A small laser scanner has to stand on the crossbar at a mobile robot's end, protected from passing legs and hands. The datum is the middle of the bar's top, with y pointing back into the robot. The bar is 30 mm wide and high, with a 6.2 mm slot for M6 nuts along its top. Stock corner brackets for it have M6 holes 20 mm from the heel. The scanner is 56 mm square, weighs 0.19 kg, and has two M3 threads underneath, 40 mm apart and 18 mm behind its middle. Its beam leaves from 46 mm above its foot upward and must not be blocked. The robot's base lies 60 mm below the bar's top. One is needed.

One piece with a seat, side guards and screw holes from three directions is quickest printed, here in white nylon.

The scanner stands on an 8 mm seat that reaches 44 mm forward of the bar's middle. Its M3 screws come from below, with their heads sunk 4 mm so that the seat lies flat on the bar. A 12 mm cheek stands on each side, 60 mm apart inside, so the scanner has 2 mm of room. The cheeks end at 50 mm, 4 mm below the beam, and slope down toward the front.

Each cheek has a hole for an M6 threaded insert, 20 mm up, where a stock corner bracket ties it to the bar's slot. An apron 10 mm thick hangs 50 mm down before the bar, 0.3 mm clear of it, and stops the bracket from turning. It has two windows, 60 mm wide.

The model, in build123d:

```python
"""Scanner bracket. z = 0 lies on the end rail, and the apron hangs before it."""

import math
from functools import cache
from types import SimpleNamespace
from build123d import *

CLEAR = {3: 3.4, 4: 4.5, 5: 5.5, 6: 6.6, 8: 9.0, 12: 13.0}
PROFILE = 30
GUSSET = SimpleNamespace(leg=36, wide=26, wall=4, hole=20)
SCANNER_FEET = 40
CHEEK = SimpleNamespace(inner=30, outer=42, high=50, front=30, seat=8, apron=50, windows=[(-11, 12), (-32, 14)])
X = Vector(1, 0, 0)
Z = Vector(0, 0, 1)
ON_ZERO = (Align.CENTER, Align.CENTER, Align.MIN)


def half_section(*corners):
    """A turned piece's half section from (radius, z) corners; a third number chamfers that corner."""
    points = []
    for k, corner in enumerate(corners):
        here = Vector(corner[:2])
        sides = (corners[k - 1], corners[(k + 1) % len(corners)]) if len(corner) > 2 else ()
        points += [here + (Vector(side[:2]) - here).normalized() * corner[2] for side in sides] or [here]
    return Face(Wire.make_polygon([(p.X, 0, p.Y) for p in points]))


def drill_point(d):
    return d / 2 / math.tan(math.radians(59))


@cache
def hole(d, depth):
    """A hole from z = 0 downward, that ends in the drill's point."""
    return Solid.revolve(half_section((0, 1), (d / 2, 1), (d / 2, -depth), (0, -depth - drill_point(d))), 360, Axis.Z)


def cut(tool, places):
    add([place * tool for place in places], mode=Mode.SUBTRACT)


def facing(point, way):
    """A place whose +z looks that way: where a screw or drill comes from."""
    return Plane(origin=point, z_dir=way).location


def corners_of(size, centre=(0, 0)):
    return sorted({(centre[0] + i * size[0] / 2, centre[1] + k * size[1] / 2) for i in (-1, 1) for k in (-1, 1)})


def level(points, z, way=Z):
    return [facing((x, y, z), way) for x, y in points]


def scanner_screws():
    return corners_of((SCANNER_FEET, 0), (0, 4))


c, face = CHEEK, -PROFILE / 2 - 0.3
with BuildPart() as bracket:
    with BuildSketch(Plane.YZ):
        Polygon((face - 10, -c.apron), (face, -c.apron), (face, 0), (PROFILE / 2, 0), (PROFILE / 2, c.high), (-PROFILE / 2, c.high), (-c.front - 14, c.seat), (-c.front - 14, 0), (face - 10, 0), align=None)
    extrude(amount=c.outer, both=True)
    with Locations((0, 0, c.seat)):
        Box(2 * c.inner, 4 * PROFILE, c.high, align=ON_ZERO, mode=Mode.SUBTRACT)
    with BuildSketch(Plane.XZ):
        for z, high in c.windows:
            with Locations((0, z)):
                RectangleRounded(2 * c.inner, high, 3)
    extrude(amount=c.front, mode=Mode.SUBTRACT)
    cut(hole(CLEAR[3], c.seat), level(scanner_screws(), c.seat))
    cut(Solid.make_cylinder(3.2, 4), level(scanner_screws(), 0))
    cut(hole(6 + 1, c.outer - c.inner), [facing((side * c.outer, 0, GUSSET.hole), X * side) for side in (-1, 1)])

result = bracket.part
```
